- Carries a microtome's tilting blade holder and slides it toward the specimen. 150 a year.
- Datum: x = 0 at the tilt axis, positive toward the user; y = 0 mid-rail; z = 0 on the flat beside the rail.
- Rail: dovetail, 60° flanks, 12 high, 70 wide on top. Travel 30.
- Blade holder: 94 wide, on two 10 mm pins at z = 35.8, reaching out to y = ±70. It tilts 4° each way, and its underside sweeps down to z = 24; the pins are locked by hand.
- Feed peg: 14 mm, upright, at x = 34, y = -15.
- An M6 lever with 40 mm stud locks the slide from the right.
- A 12.7 mm shaft on the holder crosses the left side at x = 19.9, z = 43.5 and tilts with it.
- A plate on that shaft, 38 wide and centred on y = 0, folds over toward the user. With the holder at mid-tilt its tip comes down to x = 55.9, z = 21.6.
- A guard of 4 mm wire turns about the same axis and folds over too, with its arm at y = 44.5. At mid-tilt its crossbar then lies at x = 59.7, z = 22.5.
- The specimen's vice, when tilted, sweeps down to z = 32 at mid-width.
- Load at the edge: 20 N, 490 N in a stall. -35 to 30 °C.

Slideway, pin bores and peg hole must agree, so I mill all of them in one piece of 6061, 76 mm long, 140 wide and 50 high.

The body is 22 mm high, 2 mm under the holder's sweep and well under the vice's. It slides on the flats beside the rail, with 0.3 mm free above the rail and about 0.12 mm of side play, which the lever takes up. The lever's thread runs through the right flank at about half the rail's height.

Two cheeks stand 94.4 mm apart, 0.2 mm clear of the holder on each side. Each rises into a tower with a reamed 10.03 mm bore, about 6 mm of metal at its thinnest side, and an M5 thread from above for a wing screw onto the pin.

On the user's side of the towers the cheeks drop to z = 35.7 for the crossing shaft. At the ends of the tilt it clears cheek and tower by only about 0.08 mm, so no coating may build up there. A shallow scallop is milled in the front, and at mid-tilt clears the folded plate by about 0.9 mm; the front edge clears the guard's arm by about 0.15 mm. With the holder tilted 4° toward the user both strike the body: the plate would lie 2.8 mm inside it, the guard 3.7 mm. So the front's top edge must be bevelled from cheek to cheek, from x = 46 at the top down to z = 16 at the front, which clears both by at least 0.9 mm and leaves 5 mm of metal at the peg's hole.

The part in build123d (millimetres):

```python
"""Carriage. The brief's datum lies at x = 322.0, y = 0, z = 38 here; the axes point the same way."""

import math
from build123d import *

CUT = Mode.SUBTRACT
UP = (0, 0, 1)
RIGHT = (0, 1, 0)
SIDES = (-1, 1)
CLEAR = {3: 3.4, 4: 4.5, 5: 5.5, 6: 6.6, 8: 9}


def sin(a):
    return math.sin(math.radians(a))


def cos(a):
    return math.cos(math.radians(a))


def point(frame, x, y, z):
    """A point of a sub-assembly, in the frame that holds it."""
    return tuple((frame * Pos(x, y, z)).position)


def toward(at, direction):
    """The place whose z points along direction."""
    return Plane(at, z_dir=direction).location


PLINTH = 38
RAIL = 50
RAIL_HALF = 35
FEED_HINGE = 84
SHORT_LEG = 36
ARM_L = 310
ARM_HINGE = FEED_HINGE + SHORT_LEG
EDGE = (ARM_L, ARM_HINGE - 11)
RAKE = 25
BLADE_FRAME = Location((EDGE[0], 0, EDGE[1]), (0, 90 - RAKE, 0))  # x runs down the blade, z out of its front
HOLDER_HALF = 47
PIVOT = point(BLADE_FRAME, 37, 0, -4)[::2]
PIVOT_D = 10
CARRIAGE_X = (302, 378)
CARRIAGE_TOP = 60
CARRIAGE_HALF = 70
SLIDE_PLAY = 0.1
CHEEK_Y, CHEEK_TOP, TOWER_X, TOWER_TOP, WING_Y = HOLDER_HALF + 0.2, 73.7, (311, 334.9), 88, 61
LEAD_Y, LEAD_NUT_X, LEAD_NUT_D, LEVER_AT = -15, 356, 14, (350, 45)


def rounded_line(corners, radii, closed=True):
    ends = []
    for before, p, after, r in zip(corners[-1:] + corners[:-1], corners, corners[1:] + corners[:1], radii):
        a, b = ((q - p).normalized() for q in (before, after))
        half = a.get_angle(b) / 2
        ends.append((p + a * r * cos(half) / sin(half), p + (a + b).normalized() * (r / sin(half) - r), p + b * r * cos(half) / sin(half)) if r else (p,))
    edges = [Edge.make_three_point_arc(*e) for e in ends if len(e) > 1]
    return Wire(edges + [Edge.make_line(e[-1], f[0]) for e, f in zip(ends, ends[1:] + ends[:closed]) if (e[-1] - f[0]).length > 1e-6])


def outline(points):
    """A face through (x, y) corners; a third number rounds that corner."""
    return Face(rounded_line([Vector(*p[:2]) for p in points], [sum(p[2:]) for p in points]))


def oblong(x0, x1, y0, y1, r=0):
    return [(x0, y0, r), (x1, y0, r), (x1, y1, r), (x0, y1, r)]


def along_z(points, z0, z1):
    """An (x, y) outline extruded from z0 to z1; along_x takes (y, z)."""
    return Solid.extrude(Pos(0, 0, z0) * outline(points), (0, 0, z1 - z0))


def along_x(points, x0, x1):
    return Plane.YZ.location * along_z(points, x0, x1)


def block(x0, x1, y0, y1, z0, z1, r=0):
    return along_z(oblong(x0, x1, y0, y1, r), z0, z1)


def rod(d, z0, z1):
    return Solid.make_cylinder(d / 2, z1 - z0, Plane.XY.offset(z0))


def holes(places, direction, d, depth):
    add([toward(p, direction) * rod(d, 0, depth) for p in places], mode=CUT)


def dovetail(play, more=0):
    """The rail's section, (y, z), with 60 degree flanks."""
    foot, top = (RAIL_HALF + play + (z - RAIL) * sin(30) / cos(30) for z in (PLINTH, RAIL + more))
    return [(-foot, PLINTH), (foot, PLINTH), (top, RAIL + more), (-top, RAIL + more)]


CARRIAGE_PLAN = oblong(*CARRIAGE_X, -CARRIAGE_HALF, CARRIAGE_HALF, 4)
CARRIAGE_PLAN[2:2] = [(CARRIAGE_X[1], -36), (CARRIAGE_X[1] - 7, 0, 160), (CARRIAGE_X[1], 36)]  # the scallop in its front
SLIDEWAY = [(y + SLIDE_PLAY / 2, z) for y, z in dovetail(SLIDE_PLAY / 2 + 0.01, 0.3)]  # clamped: the play lies on the lever's side

x0, x1 = CARRIAGE_X
with BuildPart() as carriage:
    add(along_z(CARRIAGE_PLAN, PLINTH, CARRIAGE_TOP))
    for s in SIDES:
        add(block(TOWER_X[0], x1, s * CHEEK_Y, s * CARRIAGE_HALF, CARRIAGE_TOP, CHEEK_TOP, 4))
        add(block(*TOWER_X, s * CHEEK_Y, s * CARRIAGE_HALF, CHEEK_TOP, TOWER_TOP, 4))
    add(along_x(SLIDEWAY, x0, x1), mode=CUT)
    holes([(LEAD_NUT_X, LEAD_Y, RAIL)], UP, LEAD_NUT_D, 20)
    holes([(PIVOT[0], -CARRIAGE_HALF, PIVOT[1])], RIGHT, PIVOT_D + 0.03, 2 * CARRIAGE_HALF)
    holes([(PIVOT[0], s * WING_Y, PIVOT[1]) for s in SIDES], UP, 5, 20)
    holes([(LEVER_AT[0], 28, LEVER_AT[1])], RIGHT, 6, 22)
    holes([(LEVER_AT[0], 50, LEVER_AT[1])], RIGHT, CLEAR[6], 30)

result = carriage.part
```
